- Closes the rear of a motor housing 104 mm square with 6 mm corner radii. Datum: the housing's end face.
- The opening is 92 mm square with 10 mm corner radii. Round it runs a rebate 100 mm square with 17 mm corner radii and 1.35 mm deep, which holds a 2 mm silicone sponge gasket.
- Four M3 threads stand on a 94 mm square, outside the rebate's rounded corners. No screw head may stand out.
- A rotating shaft ends 3 mm inside the datum.
- An add-on unit locates on the outside by a round register 92.07 mm across and 1.5 mm high, centred on the shaft.
- Up to 5 mm may be added behind the datum.
- The joint must keep out dust and water jets (IP65), and it is opened whenever the sensor behind it is changed.
- 1,500 a year.

The add-on unit's register must be sunk into the cover, and that decides the section. A 3 mm plate with a recess 1.53 mm deep would keep only 1.47 mm in the middle. A lip 2 mm deep and 90.6 mm square on the inside brings that back to 3.47 mm. It also enters the 92 mm opening and keeps the soft gasket in its rebate. The lip still clears the shaft's end by 1 mm.

The plate seats metal to metal on the housing, so the rebate alone sets the gasket's squeeze: from 2 to 1.35 mm, about a third, however hard the screws are tightened.

Both faces need pockets or steps, so it is milled from 6061 plate on two sides, with no tooling to pay for at 1,500 a year. Countersunk M3 screws lie flush, and the outer edge is rounded to 1.5 mm.

The part in build123d (millimetres):

```python
"""Rear cover."""

from build123d import *

LEAD = 0.5
REAR = 104
REAR_R = 6
COVER_T, COVER_EDGE = 3, 1.5
COVER_SCREWS, LIP, LIP_R, LIP_H = 94, 90.6, 13, 2
REGISTER_D, REGISTER_H = 92.07, 1.53  # takes an add-on feedback unit
COVER_SCREW = (3, 12)
CLEARANCE = {3: 3.4, 4: 4.5}
SUNK_HEAD = 6.72


def square(side, x=0, y=0):
    return [(x + u * side / 2, y + v * side / 2) for u, v in ((1, 1), (-1, 1), (-1, -1), (1, -1))]


COVER_HOLES = square(COVER_SCREWS)
UP = (Align.CENTER, Align.CENTER, Align.MIN)


def facing(spots, z, way=1):
    """Places on the face at z, which looks to the rear (1) or to the front (-1)."""
    return [Location((x, y, z), (0 if way > 0 else 180, 0, 0)) for x, y in spots]


with BuildPart() as cover:
    with BuildSketch():
        RectangleRounded(REAR, REAR, REAR_R)
    extrude(amount=COVER_T)
    fillet(cover.edges().group_by(Axis.Z)[-1], COVER_EDGE)
    with BuildSketch():
        RectangleRounded(LIP, LIP, LIP_R)  # stiffens the cover and keeps the gasket in its rebate
    extrude(amount=-LIP_H)
    chamfer(cover.edges().group_by(Axis.Z)[0], LEAD)
    with Locations((0, 0, COVER_T - REGISTER_H)):
        Cylinder(REGISTER_D / 2, REGISTER_H, align=UP, mode=Mode.SUBTRACT)
    with Locations(*facing(COVER_HOLES, COVER_T)):
        CounterSinkHole(CLEARANCE[COVER_SCREW[0]] / 2, SUNK_HEAD / 2, counter_sink_angle=90)

result = cover.part
```
